Design the inlet half of the housing of a two-rotor fan. Datum: the joint with the other half, z toward the inlet; sizes in mm.
- Outside: standard 40 square frame, 31 long; four M3 screws on a 32 square run through, 250 N each.
- Other half: four round sockets on that square, 5.95 at the mouth, narrowing 0.5° a side, 6.7 deep, with a window in the side from 4.5 deep. The halves must hold together until screwed.
- Motor: knurled tube 6.5 across, pressed in up to its collar at z = 8 and flared behind, to 7.7 across at z = 0.2.
- Impeller: tip radius 18.3, hub radius 10.3, from z = 7.5 up; 20,000 rpm. The mount must not resonate at that speed.
- Four leads leave at 30° above horizontal on the left, seen from the joint, and join a 3.8 sleeve that runs back to the inlet.
- Labels, 0.1 thick and up to 10.4 wide, lie on top, across the joint and up to z = 21.8.

The air passes the motor mount. It enters at 0 to 55 °C. UL 94 V-0. 60,000 a year.

Running at 333 turns a second, the motor needs a stiff mount, so the resin is PBT-GF30 V0 and the mount is deep. Its floor is 2.5 mm thick, with six ribs and a rim 6.5 mm high round a 10 mm boss. Three vanes of the same depth carry it. The first mode still has to be measured.

Two vanes are 2.4 mm thick. The third is 4.6 mm, because a 2.4 × 2 mm groove for the leads runs along it. A 4.2 mm notch outside the duct takes the sleeve.

The duct's radius is 18.7 mm at the joint, with 0.5° of draft, so the blade tips clear by about 0.5 to 0.6 mm.

Four hollow spigots enter the sockets. Each has three crush ribs that overlap by 0.04 mm a side and hold the halves together. The spigots are 6.4 mm long, 0.3 mm less than the sockets are deep; at the full 6.7 mm, one moulded a little long would hold the joint open.

The screw holes are cored from both ends and meet at 3.6 mm. Slides form the outside between the flanges.

The part in CadQuery (millimetres):

```python
"""Inlet case. y is up, and the leads leave on the +x side."""

from math import cos, radians, sin, tan
import cadquery as cq

DRAFT = 0.5
FAN, FAN_CORNER, FAN_HOLES = 40, 4, 32
FAN_HOLE, HOLE_WAIST = 3.6, 12  # the screws float 0.3 where two core pins meet
OUTLET_L, INLET_L, FLANGE = 25, 31, 4
BORE_R, DUCT_R, FLAT_W = 18.7, 20.1, 13
RIB = 6
RIB_EDGE = 1
RIB_FLANGE = 2
INLET_RIB = 13
PANELS = [((2, 6), 9, 0.2), ((6.5, 47), 10.6, 0.1)]  # sunk in the top: span from the other half's outer end (z = -25), width, depth; the first misses this half, the labels lie in the second
LEAD_NOTCH = 4.2
SPIGOT_D, SPIGOT_L, SPIGOT_PLAY = 5.7, 6.4, 0.25  # the spigots end 0.3 short of the sockets' floor
SPIGOT_RIBS, SPIGOT_RIB_W = 3, 0.8
WINDOW = (4.5, 7.5)
HUB_R, BASE_T, BOSS_D, BOSS_L = 10.3, 2.5, 10, 8  # motor base
BASE_RIBS, BASE_RIB_T, BASE_RIM = 6, 1.6, 1.6
VANE_T, VANE_L, LEAD_VANE_T, LEAD_ANGLE, GROOVE = 2.4, 6.5, 4.6, 30, (2.4, 2)  # three vanes, one grooved for the leads
MOTOR_TUBE_D = 6.5
TUBE_GRIP = 0.05
TUBE_FLARE = 0.6
CRUSH = 0.08
SQUARE = [(a * FAN_HOLES / 2, b * FAN_HOLES / 2) for a in (1, -1) for b in (1, -1)]


def between(x, y, z):
    """A block between two values on each axis."""
    size = [abs(b - a) for a, b in (x, y, z)]
    return cq.Workplane().box(*size, centered=False).translate((min(x), min(y), min(z)))


def taper_pin(d, z0, z1):
    """A core pin that would be d across at z = 0 and widens with z."""
    r0, r1 = (d / 2 + z * tan(radians(DRAFT)) for z in (z0, z1))
    return cq.Solid.makeCone(r0, r1, z1 - z0, cq.Vector(0, 0, z0))


def screw_hole(tip, mouth):
    """The core pin of a screw hole, which widens from its tip to the mouth."""
    plane = cq.Plane((0, 0, tip), (1, 0, 0), (0, 0, mouth - tip))
    return taper_pin(FAN_HOLE, 0, abs(mouth - tip)).moved(cq.Location(plane))


def waist(z0, z1, slim):
    """The part between the flanges: duct, four flats and four screw tubes, the upper one on the leads' side slim or full."""
    base, height = cq.Workplane(origin=(0, 0, z0)), z1 - z0
    if slim:
        corner = base.pushPoints(SQUARE[:1]).rect(RIB, RIB).extrude(height).edges("|Z").chamfer(RIB_EDGE)
    else:
        corner = (
            base.moveTo(FAN_HOLES / 2 - FAN_CORNER / 2, FAN_HOLES / 2 + FAN_CORNER / 2)
            .rect(FAN_CORNER, FAN_CORNER)
            .extrude(height)
            .edges("|Z").edges("<X").edges(">Y")
            .chamfer(RIB_EDGE)
        )
    return (
        base.circle(DUCT_R).extrude(height)
        .union(base.rect(FAN + 1, FLAT_W).extrude(height))
        .union(base.rect(FLAT_W, FAN + 1).extrude(height))
        .intersect(base.rect(FAN, FAN).extrude(height))
        .union(base.pushPoints(SQUARE[int(slim):]).circle(FAN_CORNER).extrude(height))
        .union(corner)
    )


def fan_case(length, rib):
    """The duct with its flanges and the motor base."""
    flange = cq.Workplane().rect(FAN, FAN).extrude(FLANGE).edges("|Z").fillet(FAN_CORNER)
    case = (
        flange.union(flange.translate((0, 0, length - FLANGE)))
        .cut(between((FLAT_W / 2, FAN), (FLAT_W / 2, FAN), (length - FLANGE, length - RIB_FLANGE)))
        .union(waist(FLANGE, rib, False))
        .union(waist(rib, length - RIB_FLANGE, True))
        .cut(taper_pin(2 * BORE_R, 0, length))
    )
    for (x0, x1), width, depth in PANELS:
        case = case.cut(between((-width / 2, width / 2), (FAN / 2 - depth, FAN), (x0 - OUTLET_L, x1 - OUTLET_L)))

    # Ribbed motor base on three vanes
    cup_r, cup_l = HUB_R - BASE_RIM, VANE_L - BASE_T
    cup = cq.Solid.makeCone(cup_r - cup_l * tan(radians(1)), cup_r, cup_l, cq.Vector(0, 0, BASE_T))
    rib_l = HUB_R - BOSS_D / 2
    ribs = (
        cq.Workplane()
        .polarArray(HUB_R - BASE_RIM / 2 - rib_l / 2, LEAD_ANGLE + 180 / BASE_RIBS, 360, BASE_RIBS)
        .rect(rib_l, BASE_RIB_T)
        .extrude(VANE_L, taper=1)
    )
    case = case.union(cq.Workplane().circle(HUB_R).extrude(VANE_L, taper=1)).cut(cup).union(ribs)
    vane_w = BORE_R + 0.8 - HUB_R + BASE_RIM
    for i, width in enumerate((LEAD_VANE_T, VANE_T, VANE_T)):
        vane = cq.Workplane().moveTo(cup_r + vane_w / 2, 0).rect(vane_w, width).extrude(VANE_L, taper=2)
        case = case.union(vane.rotate((0, 0, 0), (0, 0, 1), LEAD_ANGLE + 120 * i))
    return (
        case.union(cq.Workplane().circle(BOSS_D / 2).extrude(BOSS_L, taper=1))
        .cut(tube_seat())
        .cut(lead_groove())
    )


def tube_seat():
    """The bore for the motor's tube, countersunk for its flare."""
    r, flare = (MOTOR_TUBE_D - TUBE_GRIP) / 2, MOTOR_TUBE_D / 2 + TUBE_FLARE
    return (
        cq.Workplane("XZ")
        .polyline([(0, 0), (flare + 0.2, 0), (r, flare + 0.2 - r), (r, BOSS_L), (0, BOSS_L)])
        .close()
        .revolve(360, (0, 0, 0), (0, 1, 0))
    )


def lead_groove():
    """The way of the leads: through the motor base, and along a vane and out through the duct's wall."""
    return (
        between((BOSS_D / 2 + 1, FAN * 0.7), (-GROOVE[0] / 2, GROOVE[0] / 2), (0, GROOVE[1]))
        .union(between((BOSS_D / 2 + 1, HUB_R - BASE_RIM - 0.2), (-GROOVE[0] / 2, GROOVE[0] / 2), (0, BASE_T)))
        .rotate((0, 0, 0), (0, 0, 1), LEAD_ANGLE)
    )


SLEEVE_Y, SLEEVE_Z = ((DUCT_R + LEAD_NOTCH / 2) * part(radians(LEAD_ANGLE)) for part in (cos, sin))


def spigot():
    """A peg with crush ribs that hold the cases together until their screws are in."""
    rib = between((0, SPIGOT_D), (-SPIGOT_RIB_W / 2, SPIGOT_RIB_W / 2), (-WINDOW[0], 0))
    peg = cq.Workplane(obj=taper_pin(SPIGOT_D, -SPIGOT_L, 0))
    for i in range(SPIGOT_RIBS):
        turned = rib.rotate((0, 0, 0), (0, 0, 1), 90 + 360 / SPIGOT_RIBS * i)
        peg = peg.union(turned.intersect(taper_pin(SPIGOT_D + SPIGOT_PLAY + CRUSH, -SPIGOT_L, 0)))
    return peg


def make_inlet_case():
    notch = (
        cq.Workplane()
        .center(SLEEVE_Y + LEAD_NOTCH / 2, SLEEVE_Z)
        .slot2D(2 * LEAD_NOTCH, LEAD_NOTCH)
        .extrude(INLET_L)
        .cut(cq.Workplane().circle(DUCT_R + 0.1).extrude(INLET_L))
    )
    case = fan_case(INLET_L, INLET_RIB).cut(notch)
    for x, y in SQUARE:
        case = case.union(spigot().translate((x, y, 0)))
        for mouth in (INLET_L, -SPIGOT_L):
            case = case.cut(screw_hole(HOLE_WAIST, mouth).translate(cq.Vector(x, y, 0)))
    return case


result = make_inlet_case()
```
